A submersible's manipulator stands on this piece, and must come away with it in an emergency. Take the swing axis as datum, with x across the craft. Above sits an actuator with a flat flange of 210 mm, held by four M12 screws on a 175 mm circle, the first 22° from x; they reach 18 mm below the flange. Below is a flat seat 220 mm square. In its centre stands a 40 mm release eye, flush with the seat and tapped M16, and at x = ±85 mm two 10 mm dowels rise 8 mm. The arm tips with 3.25 kN m and twists with 600 N m. One a year, for sea water.

Only the eye may hold the base down, so nothing screws it to the seat. It is a 220 mm square plate, which gives the eye a lever of 110 mm: 3.25 kN m / 0.11 = 30 kN. At 25 mm thick, the section through countersink and dowel holes sees about 190 MPa without any help from the actuator. That suits 6061-T6, which no weld softens here.

The eye's M16 screw is countersunk, because the flange covers it. Four tapped M12 holes take the actuator with 18 mm of thread. The dowels carry the twist at 600 / 0.17 = 3.5 kN each, in holes of 10.25 mm, so that the plate slips off them once the eye is free. The plate is plasma-cut with 40 mm corners, then drilled, tapped and countersunk.

CAD program (CadQuery, mm):

```python
"""Arm base. Only its release eye holds it down; the seat's two dowels take the swing's torque."""

import cadquery as cq

CLEAR = {3: 3.4, 6: 6.6, 8: 9.0, 10: 11.0, 12: 13.5, 16: 17.5}  # ISO 273 clearance holes
SUNK_HEAD = {10: (22.4, 6), 16: (33.6, 10)}  # ISO 10642: head and key
DOWEL_D = 10
DOWEL_X = 85
ARM_BASE_W = 220
LARGE = dict(flange=210, body=140, length=270, circle=175, screw=12, output=[(x, y) for x in (-50, 50) for y in (-22, 22)])
ARM_BASE_T = 25
ARM_HEADING = -113

result = (
    cq.Workplane("XY")
    .box(ARM_BASE_W, ARM_BASE_W, ARM_BASE_T)
    .edges("|Z")
    .fillet(40)
    .faces(">Z")
    .workplane()
    .polarArray(LARGE["circle"] / 2, 45 + ARM_HEADING, 360, 4)
    .hole(12)
    .faces(">Z")
    .workplane()
    .pushPoints([(s * DOWEL_X, 0) for s in (1, -1)])
    .hole(DOWEL_D + 0.25)
    .faces(">Z")
    .workplane()
    .pushPoints([(0, 0)])
    .cskHole(CLEAR[16], SUNK_HEAD[16][0], 90)  # ISO 10642 screw
)
```
